- Purpose: close the outer side of a left exoskeleton knee housing, over its belt drive, against fingers and cloth.
- Datum: knee axis and the housing's back plane; forward, up, outward.
- Base: its rim, about 164 x 195 mm, lies 14 outward and sets the outline. A lip 2.5 high stands 3.3 inside it.
- Three pillars with M3 threads end at 44 outward: 67 forward, 78 up; 31 forward, 42 down; 45 rearward, 39 up.
- Screw heads inside reach 43.7 outward.
- The 76 mm motor pod passes through at 23 forward, 85 up, and shifts 1 mm toward the knee and 1.5 away for belt tension.
- Hung inside: a belt keeper on M3 screws (29 forward, 17 up; 57 forward, 12 up) and a 55 x 24 mm sensor board on M2.5 screws (10 rearward, 6 down; 26 rearward, 21 down). Its plug, 38 rearward, 33 down, is reached from outside.
- Cables enter at the top and rear edges.
- On the outer face lies a bracket for the motor's leads, held by the rear pillar's screw. Its peg, 3 mm thick and 1.5 long, enters the face 42 rearward, 52 up.
- Light knocks, indoors. 5 a year.

This is a thin shell with a free-form outline and many openings, needed five times a year. Powder printing in PA12 makes it whole, with no mould and no machining.

The pillars and the screw heads inside set the depth. The roof lies at 44 mm, on the pillars and 0.3 mm over the heads. A 3 mm wall puts the outer face at 47. The rim drops over the base's lip with 0.3 mm of play, so that the lip locates the cover and three M3 screws only hold it. For that, the holes over the three pillars are 4 mm wide and leave 0.5 mm round the screws. The usual 3.4 mm would leave 0.2 mm, less than the lip's play, and the screws would locate the cover instead.

The pod's opening is a short slot, 77 mm wide, along the line to the knee. It leaves 0.5 mm round the pod at both ends of the tensioning travel. Two 12 mm notches in the rim let cables lie in place before the cover goes on.

The board's plug has its own window, and the roof is thinned over the board's chips. A 10 x 1.5 mm slot in the seam takes a screwdriver for opening. The front lobe of the face slopes down by 9 degrees.

CAD program (CadQuery, mm):

```python
"""Knee cover left. The origin is on the knee axis, in the housing's back plane; X runs rearward, Y up and Z outward."""

import cadquery as cq

WALL = 3
CLEAR = {2.5: 2.9, 3: 3.4}  # clearance holes
HOUSING = [((67, -13), (67, -13)), ((64, 12), (64, 12)), ((56, 40), (56, 40)), ((45, 68), (45, 68)), ((33, 95), (33, 95)), ((11, 117), (11, 116)),
           ((-16, 128), (-16, 127)), ((-45, 122), (-45, 122)), ((-64, 102), (-64, 101)), ((-76, 78), (-80, 77)), ((-85, 47), (-92, 45)), ((-97, 20), (-97, 18)),
           ((-92, -6), (-92, -12)), ((-66, -30), (-74, -43)), ((-35, -51), (-43, -59)), ((0, -64), (-8, -68)), ((30, -66), (28, -68)), ((55, -47), (55, -48))]
RIM_Z = 14
FACE_Z = 47
FACE_ROUND = 1.5
ROOF_Z = FACE_Z - WALL
CREASE_AT, CREASE_ANGLE, CREASE_SLOPE = (-65, 12), 16, 9  # the front lobe falls away from here
COVER_SCREWS = [(-67, 78), (-31, -42)]
BRACKET_SCREW = (45, 39)
BRACKET_PEG = (BRACKET_SCREW[0] - 3, BRACKET_SCREW[1] + 13)
PILLAR_HOLE_D = 4  # over the base's pillars: more room round the M3 screws than the lip's play, so that the lip locates the cover
KEEPER_SCREWS = [(-29, 17), (-57, 12)]
PROBE_HOLE, PROBE_D = (-68, 8), 4.5
DRAIN, DRAIN_D = ((-53, -46, 35), 238), 3  # in the front wall, and which way that faces
PRY_SLOT, PRY_SIZE = ((-80, 77), 153), (10, 1.5)  # in the seam
TIE_SLOTS, TIE_SLOT = [(16, 15), (30, 18)], (10, 2.6, 100)
PLUG_RECESS_AT, PLUG_RECESS, PLUG_WINDOW = (26, -35), (42, 12, 15), 11
NOTCHES = [(-20, 127, 80), (63, 15, -10)]  # where cables enter, and which way each notch points
NOTCH_W, NOTCH_H = 12, 11
MOTOR_ANGLE, CENTRES = 105, 87.77  # the centres that the 369 mm belt gives
POD_D = 76
TENSION, POD_GAP = (-1, 1.5), 0.5  # how far the pod slides toward the knee and away from it, and its room in the cover
SENSOR_AT = ((10, -6), -44)
SENSOR_W = 24
SENSOR_HOLES = [(0, 0), (22, 0)]
SENSOR_PLUG = 39
SENSOR_LAMPS = [(11, 9.5), (11, -9.5)]


def at(spot, angle, z=0):
    return cq.Location((spot[0], spot[1], z), (0, 0, 1), angle)


def moved(place, spots):
    return [(place * cq.Location((x, y, 0))).toTuple()[0][:2] for x, y in spots]


def both(size):
    return -size / 2, size / 2


def block(xs, width, zs, place):
    box = cq.Workplane("XY").box(xs[1] - xs[0], width, zs[1] - zs[0], centered=(False, True, False))
    return box.translate((xs[0], 0, zs[0])).val().moved(place)


GEAR = at((0, 0), MOTOR_ANGLE)
SENSOR = at(*SENSOR_AT)


def housing_wire(z, inset=0):
    """The housing's section at z, set in by a wall."""
    t = (z - RIM_Z) / (FACE_Z - RIM_Z)
    ring = [cq.Vector(r[0] + (f[0] - r[0]) * t, r[1] + (f[1] - r[1]) * t, z) for f, r in HOUSING]
    points = []
    for k, p in enumerate(ring):
        along = (ring[(k + 1) % len(ring)] - ring[k - 1]).normalized()
        points.append(p + cq.Vector(-along.y, along.x, 0) * inset)
    edge = cq.Edge.makeSpline(points, periodic=True, parameters=list(range(len(points) + 1)))
    return cq.Wire.assembleEdges([edge])


def fall(z):
    """What the slope of the front lobe takes away."""
    slope = cq.Location((0, 0, 0), (0, 1, 0), -CREASE_SLOPE)
    return block((-80, 0), 240, (0, 30), at(CREASE_AT, CREASE_ANGLE, z) * slope)


def make_knee_cover_left():
    room = cq.Workplane(
        obj=cq.Solid.makeLoft([housing_wire(z, WALL) for z in (RIM_Z, ROOF_Z)], True)
    ).cut(fall(ROOF_Z))

    # the workplane lies in the face, so holes and pockets go down from there
    cover = (
        cq.Workplane("XY", origin=(0, 0, FACE_Z), obj=cq.Solid.makeLoft([housing_wire(z) for z in (RIM_Z, FACE_Z)], True))
        .cut(fall(FACE_Z))
        .edges()
        .filter(lambda e: e.BoundingBox().zmin > RIM_Z + 10 and e.geomType() != "LINE")
        .fillet(FACE_ROUND)
        .cut(room)
    )

    pod_w = POD_D + 2 * POD_GAP
    cover = (
        cover.pushPoints(moved(GEAR, [(CENTRES + sum(TENSION) / 2, 0)]))
        .slot2D(TENSION[1] - TENSION[0] + pod_w, pod_w, MOTOR_ANGLE)
        .cutBlind(-WALL)
        .pushPoints(COVER_SCREWS)
        .cboreHole(PILLAR_HOLE_D, 7.5, 1, depth=WALL)
        .pushPoints([BRACKET_SCREW])
        .hole(PILLAR_HOLE_D, WALL)
        .pushPoints(KEEPER_SCREWS)
        .hole(CLEAR[3], WALL)
        .pushPoints([PROBE_HOLE])
        .hole(PROBE_D, WALL + 2)
        .pushPoints([BRACKET_PEG])
        .hole(3.2, 1.8)
        .pushPoints(TIE_SLOTS)
        .slot2D(TIE_SLOT[0] - 2 + TIE_SLOT[1], TIE_SLOT[1], TIE_SLOT[2])
        .cutBlind(-WALL)
    )

    drain = (
        cq.Workplane("YZ", origin=(-5, 0, 0))
        .circle(DRAIN_D / 2)
        .extrude(7)
        .rotate((0, 0, 0), (0, 0, 1), DRAIN[1])
        .translate(DRAIN[0])
    )
    cover = cover.cut(drain)
    cover = cover.cut(block((-WALL - 1, 2), PRY_SIZE[0], (RIM_Z, RIM_Z + PRY_SIZE[1]), at(*PRY_SLOT)))

    cover = cover.cut(block(both(PLUG_RECESS[0]), PLUG_RECESS[1], (FACE_Z - 1, FACE_Z), at(PLUG_RECESS_AT, PLUG_RECESS[2])))
    plug = moved(SENSOR, [(SENSOR_PLUG, 0)])[0]
    cover = cover.cut(block(both(PLUG_WINDOW + 2), PLUG_WINDOW, (ROOF_Z, FACE_Z), at(plug, PLUG_RECESS[2])))

    cover = (
        cover.cut(block((4, 18), SENSOR_W - 1, (ROOF_Z, ROOF_Z + 1.5), SENSOR))  # room for the sensor's chips
        .pushPoints(moved(SENSOR, SENSOR_LAMPS))
        .hole(2.5, WALL)
        .pushPoints(moved(SENSOR, SENSOR_HOLES))
        .cboreHole(CLEAR[2.5], 5.4, 0.8, depth=WALL)
    )

    for x, y, angle in NOTCHES:
        cover = cover.cut(block((-9, 6), NOTCH_W, (RIM_Z, RIM_Z + NOTCH_H), at((x, y), angle)))
    return cover


result = make_knee_cover_left()
```
